- Job: the soft face between a cart's lowering foot and a hospital floor. It keeps the cart from sliding and the floor from being scratched.
- Foot: a steel disc of Ø80 whose lower edge is rounded by 4 mm, which leaves a flat of Ø72. On its axis is a Ø14 recess with an M8 screw head, 0.5 mm below the flat. A key must still reach that screw.
- Room: the raised foot's flat is 34 mm above the floor. At least 27 mm must stay free under the pad.
- Load: 300 N when the foot is set down. The jack's rating of 1,500 N is the worst case.
- Surroundings: indoor floor, wet at times with disinfectant or saline; some grease from the foot.
- Number: 200 a year.

The pad has to grip, spread the load and leave the screw within reach. A flat ring does all three, so it is laser-cut from 4 mm NBR sheet. At 200 a year a mould would bring nothing, because the shape has no height of its own. NBR also stands grease.

The outside is Ø70, 1 mm inside the edge of the foot's flat all round, so the rim is fully backed and doesn't peel over the rounding. The hole is Ø20, which clears the Ø14 recess by 3 mm all round. The area left is π/4 x (70² - 20²) = 3,530 mm². That gives 0.08 MPa at 300 N and 0.42 MPa at 1,500 N, a light load for rubber. At 4 mm thick it leaves 30 mm to the floor, against the 27 mm asked. It is glued on, since nothing pulls it off in use.

The model, in build123d:

```python
"""Foot pad."""

from functools import cache
from math import radians, sin, tan
from build123d import *

FOOT_D = 80
PAD_T = 4


def outline(points):
    """A face through (x, y) corners; a third number rounds a corner, or chamfers it if negative."""
    corners, edges = [], []
    for before, at, after in zip(points[-1:] + points[:-1], points, points[1:] + points[:1]):
        p, size = Vector(*at[:2]), at[2] if len(at) > 2 else 0
        a, b = (Vector(*before[:2]) - p).normalized(), (Vector(*after[:2]) - p).normalized()
        half_angle = radians(a.get_angle(b)) / 2
        back = size / tan(half_angle) if size > 0 else -size
        crown = p + (a + b).normalized() * (size / sin(half_angle) - size) if size > 0 else None
        corners.append((p + a * back, crown, p + b * back))
    for (start, crown, end), (following, _, _) in zip(corners, corners[1:] + corners[:1]):
        if (end - start).length > 1e-6:
            edges.append(Edge.make_line(start, end) if crown is None else Edge.make_three_point_arc(start, crown, end))
        if (following - end).length > 1e-6:
            edges.append(Edge.make_line(end, following))
    face = Face(Wire(edges))
    return face if face.normal_at().Z > 0 else -face


def half(points):
    """The half section (radius, z) of a turned piece."""
    return Plane.XZ * outline(points)


def ring(outer, inner, z0, z1, edge=0, mode=Mode.ADD):
    revolve(half([(inner / 2, z0), (outer / 2, z0, edge), (outer / 2, z1, edge), (inner / 2, z1)]), Axis.Z, mode=mode)


@cache
def make_washer(outer, inner, t):
    with BuildPart() as washer:
        ring(outer, inner, 0, t)
    return washer.part


result = make_washer(FOOT_D - 10, 20, PAD_T)
```
